The sides of a round robot base open for service; design the door skin. Two per robot, 200 a year.

Heights from the floor, radii from the base's axis, mm.
- Behind it are two steel plates with edges at radius 248, at heights 98 to 110 and 224 to 230. The door is to cling to them by magnets 1.5 thick, bonded to its inside.
- It stands over a ledge at height 86.7 and ends at the rim trim, at 248.
- It fills 60° between two neighbouring panels, with a seam of 4 at each end.
- Behind each end the frame has a hollow for the fingers. It runs from 6 outside the seam's middle to 36 inside it, at heights 115 to 216.
- It must come off by hand, without tools or a fitted handle.
- Indoor use; light knocks from feet and trolleys.

The door is a piece of cylinder, curved one way only, so it needs no mould with detail. I cut it flat from 3 mm ABS sheet and bend it hot round a form.

The inner radius is 249.5 mm: the plates' 248 plus the 1.5 mm magnets, which then touch steel. The outside is 252.5 mm. The sheet runs from 87 to 248 mm in height and spans 59.1°, which leaves 2 mm at each end for half of the seam.

Each end has a notch 28 mm deep, open from 105 to 220 mm at the edge and from 123 to 201 mm at its bottom. The notch ends 30 mm from the seam's middle and the hollow behind it runs to 36, so fingertips get 6 mm behind the sheet and pull the door off. The notches' corners are rounded to 6 mm for the hand and against cracks. The top corners have 12 mm.

CAD program (build123d, mm):

```python
"""Side door."""

import math
from types import SimpleNamespace as Sizes
from build123d import *

CUT = Mode.SUBTRACT
HOME = Location()
SIDE = Rot(90, 0, 0)  # a sketch's x and y become x and z
BODY_D, PANEL, PANEL_LOW, PANEL_TOP, PANEL_CORNER, SEAM = 505, 3, 87, 248, 12, 4
PANEL_INSIDE = BODY_D / 2 - PANEL
REAR_SEAM, FRONT_SEAM = 45, 105
NOTCH_DEPTH, NOTCH = 28, (105, 123, 201, 220)
RIB_INSIDE = 224


def disc(d, z0, z1, points=((0, 0),), at=HOME, mode=Mode.ADD):
    """A cylinder from z0 to z1 at each point of the frame at."""
    with Locations(*[at * Pos(x, y, (z0 + z1) / 2) for x, y in points]):
        Cylinder(d / 2, abs(z1 - z0), mode=mode)


def bore(d, z0, z1, points=((0, 0),), at=HOME):
    disc(d, z0, z1, points, at, CUT)


def outline(points):
    """A sketch through corners (x, y), or (x, y, fillet radius)."""
    with BuildSketch() as plan:
        with BuildLine():
            Polyline(*[p[:2] for p in points], close=True)
        make_face()
        for x, y, radius in (p for p in points if len(p) > 2):
            fillet(plan.vertices().sort_by_distance((x, y, 0))[0], radius)
    return plan.sketch


def pad(sketch, z0, z1, at=HOME, mode=Mode.ADD):
    extrude(at * Pos(0, 0, z0) * sketch, z1 - z0, dir=Plane(at).z_dir, mode=mode)


def turned(profile, at=HOME, mode=Mode.ADD, arc=360):
    """Revolves corners (diameter, z), or (diameter, z, fillet radius), about the z axis of at."""
    section = outline([(p[0] / 2, *p[1:]) for p in profile])
    revolve(at * Rot(90, 0, 0) * section, Axis.Z.located(at), arc, mode=mode)


def outward(bearing, z=0.0):
    """A frame on the z axis whose z points out along the bearing, with y up."""
    return Pos(0, 0, z) * Rot(0, 0, bearing + 90) * SIDE


def on_arc(length):
    """The angle that a length takes on the panels' middle."""
    return math.degrees(length / (BODY_D / 2 - PANEL / 2))


def panel_end(notched):
    """Corners of a panel's end, as (length in from its edge, height)."""
    low, a, b, high = NOTCH
    notch = [(0, high, 6), (NOTCH_DEPTH, b, 6), (NOTCH_DEPTH, a, 6), (0, low, 6)] if notched else []
    return [(0, PANEL_TOP, PANEL_CORNER), *notch, (0, PANEL_LOW, 3)]


SIDE_DOOR = Sizes(half=(FRONT_SEAM - REAR_SEAM) / 2 - on_arc(SEAM / 2), notched=True, holes=[])
sizes = SIDE_DOOR

with BuildSketch() as scrap:
    add(outline([(-5, PANEL_LOW - 1), (NOTCH_DEPTH + 5, PANEL_LOW - 1), (NOTCH_DEPTH + 5, PANEL_TOP + 1), (-5, PANEL_TOP + 1)]))
    add(outline(panel_end(sizes.notched) + [(50, PANEL_LOW), (50, PANEL_TOP)]), mode=CUT)
with BuildPart() as part:
    turned([(2 * PANEL_INSIDE, PANEL_LOW), (BODY_D, PANEL_LOW), (BODY_D, PANEL_TOP), (2 * PANEL_INSIDE, PANEL_TOP)], Rot(0, 0, -sizes.half - 0.5), arc=2 * sizes.half + 1)
    pad(scrap.sketch, RIB_INSIDE, BODY_D, outward(-sizes.half), CUT)
    pad(scrap.sketch, -BODY_D, -RIB_INSIDE, outward(sizes.half + 180), CUT)
    for bearing, z, d in sizes.holes:
        bore(d, RIB_INSIDE, BODY_D, at=outward(bearing, z))

result = part.part
```
